Four curved tines close round the scrap in a grab; this is the scooping face of one. Take its hinge pin as origin, with x toward the tip and y away from the grab's axis, which lies at y = −137 mm. The face is welded to the inner edges of two ribs whose outer faces are 102 mm apart. Those edges follow a 240 mm radius about (315, −90), from 132° to 36°; from the 132° end they run straight for 120 mm toward the hinge. At 36° the face meets a cast tip, 112 mm wide. The neighbouring tines stand at right angles and mustn't touch it when shut. Each carries about 2 kN of load, and the tip bites with 9 kN while steel scrap scrapes along the face. Make 160 a year.

Scraping sets the material: 450 HB wear plate, 8 mm thick, which lasts much longer than structural steel and can still be rolled and welded.

The face is cut flat by laser and then rolled to a 232 mm inside radius, so it lies on the ribs. Its outline is a leaf. It is 390 mm across at its widest, near the root end of the curve, to hold the load, and narrows to 108 mm at the tip, where it must push into a pile.

At the widest place the face's inner side is 265 mm from the grab's axis. Tines at right angles would touch there at 265 mm of half width; this one has 195. The gap is tightest at the 132° end of the curve, where the inner side is 219 mm from the axis and the half width is 167. That still leaves 52 mm, so bent edges don't jam.

Toward the hinge it narrows again to a straight neck of 108 mm, 3 mm beyond each rib. That covers the ribs' edges and leaves a ledge for the weld.

CAD program (CadQuery, mm):

```python
"""Tine shell. A leaf cut flat and rolled, so that its edges stand square to the plate."""

import math
import cadquery as cq

SHELL_CENTRE, SHELL_R, SHELL_T, SHELL_START, SHELL_END, SHELL_NECK = (315, -90), 232, 8, 132, 36, 120
SHELL_HALF, SHELL_WIDEST = 195, 110  # half its width, and the angle at which it is widest
TINE_HALF = 54


def polar(radius, angle, about=(0, 0)):
    return about[0] + radius * math.cos(math.radians(angle)), about[1] + radius * math.sin(math.radians(angle))


def sector(centre, radius, thickness, start, end):
    """The edge of a rolled plate, from its inner radius."""
    middle, outer = (start + end) / 2, radius + thickness
    return (
        cq.Workplane("XY")
        .moveTo(*polar(radius, start, centre))
        .threePointArc(polar(radius, middle, centre), polar(radius, end, centre))
        .lineTo(*polar(outer, end, centre))
        .threePointArc(polar(outer, middle, centre), polar(outer, start, centre))
        .close()
    )


def shell_half_width(along):
    """The leaf's outline in the flat, measured along the middle of the plate from its widest place: two arcs."""
    run = SHELL_ROOT if along < 0 else SHELL_TAPER
    drop = SHELL_HALF - TINE_HALF
    radius = (run**2 + drop**2) / (2 * drop)
    return SHELL_HALF - radius + math.sqrt(radius**2 - along**2)


SHELL_MIDDLE = SHELL_R + SHELL_T / 2
SHELL_FLARE = 70  # how far the leaf runs on into the straight neck
SHELL_ROOT = SHELL_MIDDLE * math.radians(SHELL_START - SHELL_WIDEST) + SHELL_FLARE
SHELL_TAPER = SHELL_MIDDLE * math.radians(SHELL_WIDEST - SHELL_END)


def leaf(first, last):
    """A thick block with the leaf's outline, between two angles of the roll."""
    sections = []
    for angle in (first + (last - first) * k / 8 for k in range(9)):
        plane = cq.Plane(
            origin=(*polar(SHELL_MIDDLE, angle, SHELL_CENTRE), 0),
            xDir=(0, 0, 1),
            normal=(*polar(1, angle - 90), 0),
        )
        half = shell_half_width(SHELL_MIDDLE * math.radians(SHELL_WIDEST - angle))
        sections.append(cq.Workplane(plane).rect(2 * half, 3 * SHELL_T).val())
    return cq.Workplane(obj=cq.Solid.makeLoft(sections))


curve = polar(SHELL_R, SHELL_START, SHELL_CENTRE)  # where the straight neck meets the curve
flare = SHELL_FLARE - SHELL_ROOT

rolled = sector(SHELL_CENTRE, SHELL_R, SHELL_T, SHELL_END - 5, SHELL_START + 5).extrude(SHELL_HALF + 10, both=True)
shell = leaf(SHELL_START, SHELL_WIDEST).union(leaf(SHELL_WIDEST, SHELL_END)).intersect(rolled)

wide, mid = shell_half_width(flare), shell_half_width(flare - SHELL_FLARE / 2)
neck = (
    cq.Workplane(
        cq.Plane(
            origin=(*curve, 0),
            xDir=(*polar(1, SHELL_START - 90), 0),
            normal=(*polar(1, SHELL_START), 0),
        )
    )
    .moveTo(0, wide)
    .threePointArc((-SHELL_FLARE / 2, mid), (-SHELL_FLARE, TINE_HALF))
    .lineTo(-SHELL_NECK, TINE_HALF)
    .lineTo(-SHELL_NECK, -TINE_HALF)
    .lineTo(-SHELL_FLARE, -TINE_HALF)
    .threePointArc((-SHELL_FLARE / 2, -mid), (0, -wide))
    .close()
    .extrude(SHELL_T)
)

result = shell.union(neck)
```
